A robot's wrist joint has a gap between its turning flange and its fixed housing. This part keeps grinding dust out of it (IP54).

- It rides on the flange, a cylinder 68.85 mm across, and turns with it.
- It rubs on the housing's mouth, a machined aluminium face from 71 to 74 mm across. No grease is allowed.
- A rubber ridge on the flange, 71.5 mm across at its crest, pushes it toward that face. Left free, the crest would stand 4.1 mm from the face; it needs about 0.4 mm of squeeze.
- It must not stand out from the 74 mm housing by more than 0.1 mm.
- Up to 235°/s, either way.
- Quantity: 2,000 a year.

At 235°/s the rubbing speed is only 4.1 rad/s × 36 mm = 0.15 m/s, and the rubber ridge presses lightly. Acetal runs dry on aluminium at that speed, and it moulds to size without further work.

The height follows from the ridge: 4.1 + 0.4 = 4.5 mm. The bore is 69.3 mm, so the ring has 0.45 mm of play on the flange. It can tilt and slide until it lies flat on the face, while the ridge takes it round. The outside is 73.6 mm, 0.2 mm a side under the housing when centred; pushed fully to one side, the ring stands out by less than 0.03 mm.

Centred on the mouth, it covers the band from 71 to 73.6 mm, a seal 1.3 mm wide. The section is a plain rectangle about 2 mm thick, with 1° of draft on both sides toward the back. The full width thus lies at the rubbing face.

The model, in build123d:

```python
"""Outer wrist sliding ring."""

import math
from dataclasses import dataclass
from build123d import *

WRIST_HEIGHT = 102.5  # J4 to J6
PITCH = {2: 0.4, 2.5: 0.45, 3: 0.5, 4: 0.7, 5: 0.8, 6: 1, 8: 1.25, 10: 1.5}
CLEAR = {2: 2.4, 2.5: 2.9, 3: 3.4, 4: 4.5, 5: 5.5, 6: 6.6, 8: 9, 10: 11}
WASHER = {3: (6, 0.5), 4: (8, 0.8), 5: (12, 1.2)}  # hardened, captive under a hexagon head: across, thick
PRESS = 0.01  # onto a bearing's journal, k5
BOARD = 1.6


@dataclass(frozen=True)
class Holes:
    """Like holes that enter a face at height z, going down, or up where way is 1."""
    size: float
    spots: tuple
    z: float
    depth: float
    way: int = -1


def polar(radius, angle):
    return radius * math.cos(math.radians(angle)), radius * math.sin(math.radians(angle))


def bolt_circle(d, count, first=0):
    return tuple(polar(d / 2, first + k * 360 / count) for k in range(count))


def thread_for(size, engaged):
    """The thread runs on past the screw's tip."""
    return engaged + 1.5 * PITCH[size]


@dataclass(frozen=True)
class Coupling:
    """The faces meet on z = 0. Hexagon screws stand in the side face below; the keyhole plate lies above, inside the lip."""
    name: str
    d: float
    spigot: float
    circle: float
    count: int
    first: float  # the first screw, from the locating screw on +x
    twist: float
    screw: int
    screw_length: int
    torque: float  # N m on each screw
    eye: float  # passes the hexagon head and its washer
    plate: float
    groove: float  # for the spanner
    neck: float

    lip = property(lambda c: c.plate - 1)
    band = property(lambda c: c.groove + 2)
    slot = property(lambda c: CLEAR[c.screw])
    spots = property(lambda c: bolt_circle(c.circle, c.count, c.first))
    threads = property(lambda c: Holes(c.screw, c.spots, 0, thread_for(c.screw, c.screw_length - c.plate - WASHER[c.screw][1])))


WRIST_COUPLING = Coupling("Wrist", d=74, spigot=69, circle=59, count=10, first=11, twist=10, screw=3, screw_length=12, torque=1.3, eye=7, plate=5, groove=4, neck=50)
RING_PLAY = 0.3
BAND_SUNK = 0.4
RING_DRAFT = 1
RING_GUIDE = 2.5
RING_FACE = 2.5
RING_RIM = 1.5


@dataclass(frozen=True)
class Gear:
    """Open strain wave unit with a hat flexspline and its own crossed roller bearing. Its output bolt circle is ordered to suit the flange"""
    size: int
    d: float
    length: float
    race: float
    cover: float
    teeth: float  # face width
    circle: float
    count: int
    screw: int
    screw_length: int
    out_circle: float
    out_count: int
    rated: int
    peak: int
    grams: int

    pitch_d = property(lambda g: round(2.54 * g.size, 1))
    engaged = property(lambda g: 2 * g.screw - 1)
    grip = property(lambda g: g.screw_length - g.engaged)
    o_ring = property(lambda g: g.race + 2)


@dataclass(frozen=True)
class Motor:
    """Frameless 48 V servo motor"""
    d: float
    stack: float
    winding: float  # height of each end winding
    gap_d: float
    bore: float
    torque: float
    rpm: int
    amps: float  # phase current without end: holding 10 kg at full reach, or the gear's rated torque if that is more
    grams: tuple  # stack, windings, rotor


@dataclass(frozen=True)
class Bearing:
    """Deep groove ball bearing"""
    sold_as: str
    bore: float
    d: float
    width: float

    split = property(lambda b: b.bore + 0.32 * (b.d - b.bore))


@dataclass(frozen=True)
class Clutch:
    """The ground brake wheel turns dry between two linings, bonded to the shaft's collar and to a keyed plate. Nested wave washers under a shim and a circlip press that plate.
    The slip torque is measured on the bench and at service, and set by shims in steps of 0.1"""
    d: float
    plate: float
    flats: float
    spring: tuple  # bore, across, thick, fitted height, free height
    newtons: int  # of each wave washer, as fitted
    shim: float
    clip: tuple  # DIN 471: groove, thick, back, lug, plier hole


@dataclass(frozen=True, eq=False)
class Kit:
    """Shaft ends, brake, encoders and drive board, shared by two sizes of module."""
    name: str
    bearing: Bearing
    tube_bearing: Bearing  # carries the wire tube's far end, in the shaft
    preload: int  # newtons, of the front bearing's wave washer
    clutch: Clutch
    shoulder: float
    land: float  # under the oil seal
    seal_d: float
    shaft_bore: float
    hub_circle: float
    hub_screw: int
    pilot: float
    tube: float
    grommet_bore: float
    grommet_height: float
    disc: float
    disc_screw: int
    star: float
    star_thick: float
    star_drop: float  # under the carrier
    spoke: float
    pin: float
    pin_radius: float
    solenoid: float
    solenoid_length: float
    solenoid_thread: int
    ring: float
    set_screw: int
    hub_top: float  # of the output encoder's hub, over the carrier
    retainer_circle: float
    retainer_screw: int
    retainer_at: float
    carrier: float
    carrier_screw: int
    leads_at: float
    lead_hole: float
    lead_flange: float  # how far its bush stands out round it
    board_d: float
    board_flat: float
    notch_circle: float
    spacer: float
    spacer_length: int
    spacer_circle: float
    post: int
    cap_wall: float
    slot: float
    phase_wire: str
    phases: str  # of the motor plug's pins
    sockets: dict  # reference: x, y of its middle on the board

    carrier_screw_length = property(lambda k: 4 * k.carrier_screw)
    disc_circle = property(lambda k: k.disc - 2.5 * k.disc_screw - 0.5)
    ground = property(lambda k: k.bearing.bore + PRESS)
    tube_end = property(lambda k: k.tube_bearing.bore)
    disc_hub = property(lambda k: k.tube + 4)
    disc_hub_length = property(lambda k: k.tube // 2 + 3)
    stroke = property(lambda k: k.star_thick + 0.5)
    boss = property(lambda k: k.set_screw + 1.5)  # the part of an encoder's hub that takes its set screws
    track = property(lambda k: HUB_NOSE + k.boss)  # the motor encoder's, over the rear bearing
    retainer_spots = property(lambda k: bolt_circle(k.retainer_circle, 3, k.retainer_at))


SMALL = Kit("Small", bearing=Bearing("BEARING 6802", 15, 24, 5), tube_bearing=Bearing("miniature ball bearing MR128 ZZ, 8 x 12 x 3.5", 8, 12, 3.5), preload=30,
            clutch=Clutch(d=26, plate=1, flats=15.6, spring=(17.2, 24, 0.25, 0.9, 1.75), newtons=35, shim=24, clip=(16.2, 1, 2.3, 3.8, 1.7)),
            shoulder=17, land=25, seal_d=32, shaft_bore=10.5, hub_circle=21, hub_screw=2, pilot=30, tube=9, grommet_bore=4, grommet_height=9, disc=24, disc_screw=2,
            star=44, star_thick=1.5, star_drop=5, spoke=3, pin=3, pin_radius=21, solenoid=10, solenoid_length=14, solenoid_thread=6,
            ring=24, set_screw=2, hub_top=15, retainer_circle=31, retainer_screw=2, retainer_at=90,
            carrier=6, carrier_screw=3, leads_at=152, lead_hole=8, lead_flange=2, board_d=64, board_flat=25.5, notch_circle=53, spacer=2.5, spacer_length=20, spacer_circle=50, post=3, cap_wall=2, slot=12,
            phase_wire="AWG24", phases="UUVVWW", sockets={"J1": (14, -4), "J2": (-17.5, 0), "J3": (15, 7), "J4": (5, -12), "J5": (-17.5, 14), "J6": (5, 19), "J7": (-13, -18)})
RIM_SLANT = 12
GASKET_GAP = 1.4
WEB = 6
SPIGOT = 3  # depth of pilots
STATOR_RIM = 2
LINING = 1
SHIM = 1
BEARING_PROUD = 0.15
GROMMET_SHANK = 3
DISC_THICK, DISC_SUNK, DISC_SCREWS, DISC_SCREW_LENGTH = 2, 4.5, 6, 6
HUB_SCREWS = 4
LEAD_CLEAR = 3
RING_WIDTH = 2.5
HUB_NOSE = 2


@dataclass(frozen=True, eq=False)
class Module:
    """z runs along the axis toward the cap, x toward the side face; the origin is where the two axes cross."""
    name: str
    d: float
    nose: float
    face: float  # to the output flange's face
    mount: float  # to the side face
    rim: float
    top: float
    blend: float
    room: float  # bore behind the motor
    deck: float  # seat of the rear carrier
    stack: float  # seat of the stator
    slider: float  # width of the sliding ring
    springs: int  # wave washers in the brake's clutch
    post_circle: float
    post_angles: tuple
    post_length: int
    speed: int
    out: Coupling
    side: Coupling
    kit: Kit
    gear: Gear
    motor: Motor

    mouth = property(lambda m: m.out.lip + m.out.band + m.slider - m.face)
    back = property(lambda m: m.mouth + 1)  # where flange and gear meet
    seat = property(lambda m: m.back + m.gear.length)
    cam = property(lambda m: m.back + m.gear.cover + 0.5)  # front of the wave generator
    front_bearing = property(lambda m: m.back + SPIGOT - m.kit.bearing.width)
    under = property(lambda m: m.deck - SPIGOT)  # the carrier's underside
    retainer = property(lambda m: m.carrier + BEARING_PROUD)
    rear_bearing = property(lambda m: m.retainer - m.kit.bearing.width)
    star = property(lambda m: m.under - m.kit.star_drop)
    plate = property(lambda m: m.star + m.kit.star_thick + LINING)
    spring = property(lambda m: m.plate + m.kit.clutch.plate)
    shim = property(lambda m: m.spring + (m.springs - 1) * m.kit.clutch.spring[2] + m.kit.clutch.spring[3])
    clip = property(lambda m: m.shim + SHIM)
    floor = property(lambda m: m.stack - m.motor.winding - 1)
    web = property(lambda m: m.floor - WEB)
    carrier = property(lambda m: m.deck + m.kit.carrier)
    shaft_end = property(lambda m: m.retainer + m.kit.track + RING_WIDTH)
    tube_bearing = property(lambda m: m.shaft_end - m.kit.tube_bearing.width)
    board = property(lambda m: m.carrier + m.kit.spacer_length)
    well = property(lambda m: m.carrier + m.post_length)
    disc = property(lambda m: DISC_SUNK - m.face)
    tube_start = property(lambda m: m.disc - DISC_THICK + GROMMET_SHANK + 0.5)
    tube_length = property(lambda m: math.floor(m.board + BOARD - GROMMET_SHANK - 1 - m.tube_start))
    slot_length = property(lambda m: m.deck + 2)
    wire_way = property(lambda m: m.motor.d / 2 + 2.5)
    stack_top = property(lambda m: m.stack + m.motor.stack)
    lead_radius = property(lambda m: max((min(m.motor.d - STATOR_RIM, m.kit.board_d + 2) - m.kit.lead_hole) / 2, m.kit.star / 2 + LEAD_CLEAR))
    lead_spot = property(lambda m: polar(m.lead_radius, m.kit.leads_at))
    channelled = property(lambda m: 2 * m.lead_radius + m.kit.lead_hole > m.motor.d)
    side_face = property(lambda m: Plane((m.mount, 0, 0), x_dir=(0, 0, 1), z_dir=(1, 0, 0)))
    rim_plane = property(lambda m: Plane(Pos(0, 0, m.rim) * Rot(0, -RIM_SLANT, 0)))
    cap_plane = property(lambda m: Plane(Pos(0, 0, GASKET_GAP) * m.rim_plane.location))

    gear_threads = property(lambda m: Holes(m.gear.screw, bolt_circle(m.gear.circle, m.gear.count, 180 / m.gear.count), m.seat, thread_for(m.gear.screw, m.gear.engaged), 1))
    out_spots = property(lambda m: bolt_circle(m.gear.out_circle, m.gear.out_count))
    out_heads = property(lambda m: m.back - 2.5 * m.gear.screw)
    disc_threads = property(lambda m: Holes(m.kit.disc_screw, bolt_circle(m.kit.disc_circle, DISC_SCREWS), m.disc, thread_for(m.kit.disc_screw, DISC_SCREW_LENGTH - DISC_THICK), 1))
    cam_screw_length = property(lambda m: m.gear.teeth + m.kit.hub_screw + 2)
    cam_threads = property(lambda m: Holes(m.kit.hub_screw, bolt_circle(m.kit.hub_circle, HUB_SCREWS), m.cam + m.gear.teeth, thread_for(m.kit.hub_screw, m.cam_screw_length - m.gear.teeth), 1))
    deck_threads = property(lambda m: Holes(m.kit.carrier_screw, bolt_circle((m.motor.d + m.room) / 2 - 1, 4, 45), m.deck, thread_for(m.kit.carrier_screw, m.kit.carrier_screw_length - m.kit.carrier)))
    post_spots = property(lambda m: tuple(polar(m.post_circle / 2, a) for a in m.post_angles))


WRIST_MOUNT = 45.5
OUTER_WRIST = Module("Outer wrist", d=77, nose=74, face=WRIST_HEIGHT - WRIST_MOUNT, mount=WRIST_MOUNT, rim=35, top=63, blend=2.5, room=70, deck=16, stack=-6, slider=4.5, springs=1,
                     post_circle=SMALL.notch_circle, post_angles=(60, 180, 300), post_length=30, speed=235, out=WRIST_COUPLING, side=WRIST_COUPLING, kit=SMALL,
                     gear=Gear(14, d=70, length=23.5, race=54, cover=7, teeth=6, circle=64, count=8, screw=3, screw_length=25, out_circle=40, out_count=8, rated=10, peak=36, grams=380),
                     motor=Motor(d=50, stack=8, winding=4, gap_d=35, bore=26, torque=0.25, rpm=4000, amps=2, grams=(40, 35, 32)))


def eased(corners):
    """An outline's corners (a, b) or (a, b, ease), ease a chamfer or, if negative, a radius.
    Gives points (a, b, radius): where the radius isn't 0 an arc leads to the point, positive for a left turn."""
    points = []
    for before, corner, after in zip([corners[-1], *corners], corners, [*corners[1:], corners[0]]):
        ease = corner[2] if len(corner) > 2 else 0
        if not ease:
            points.append((*corner[:2], 0))
            continue
        here = Vector(*corner[:2])
        come, go = (here - Vector(*before[:2])).normalized(), (Vector(*after[:2]) - here).normalized()
        turn = math.atan2(come.cross(go).Z, come.dot(go))
        reach = ease if ease > 0 else -ease * math.tan(abs(turn) / 2)
        start, end = here - come * reach, here + go * reach
        points += [(start.X, start.Y, 0), (end.X, end.Y, 0 if ease > 0 else math.copysign(ease, turn))]
    return points


def outline(corners, plane=Plane.XY):
    points = eased(corners)
    with BuildSketch(plane) as sketch:
        with BuildLine():
            for start, end in zip([points[-1], *points], points):
                if end[2]:
                    RadiusArc(start[:2], end[:2], -end[2])
                elif math.dist(start[:2], end[:2]) > 1e-6:
                    Line(start[:2], end[:2])
        make_face()
    return sketch.sketch


def sliding_ring_hollow(m):
    """Where the housing's nose is wider than the coupling, the ring flares out to it and is hollow underneath."""
    return [((m.nose - BAND_SUNK) / 2 - RING_FACE, 0), ((m.out.spigot + RING_PLAY) / 2, m.slider - RING_GUIDE)] * (m.nose > m.out.d)


def sliding_ring_profile(m):
    """It slides on the housing's mouth with its face at z = 0."""
    inner, wide, narrow = (m.out.spigot + RING_PLAY) / 2, (m.nose - BAND_SUNK) / 2, (m.out.d - BAND_SUNK) / 2
    draft, hollow = m.slider * math.tan(math.radians(RING_DRAFT)), sliding_ring_hollow(m)
    rim = [(wide - draft * RING_RIM / m.slider, RING_RIM)] if hollow else []
    return [*(hollow[::-1] or [(inner, 0)]), (wide, 0), *rim, (narrow - draft, m.slider, 0.2), (inner + draft, m.slider, 0.2)]


m = OUTER_WRIST

with BuildPart() as part:
    revolve(outline(sliding_ring_profile(m), Plane.XZ), Axis.Z)

result = part.part
```
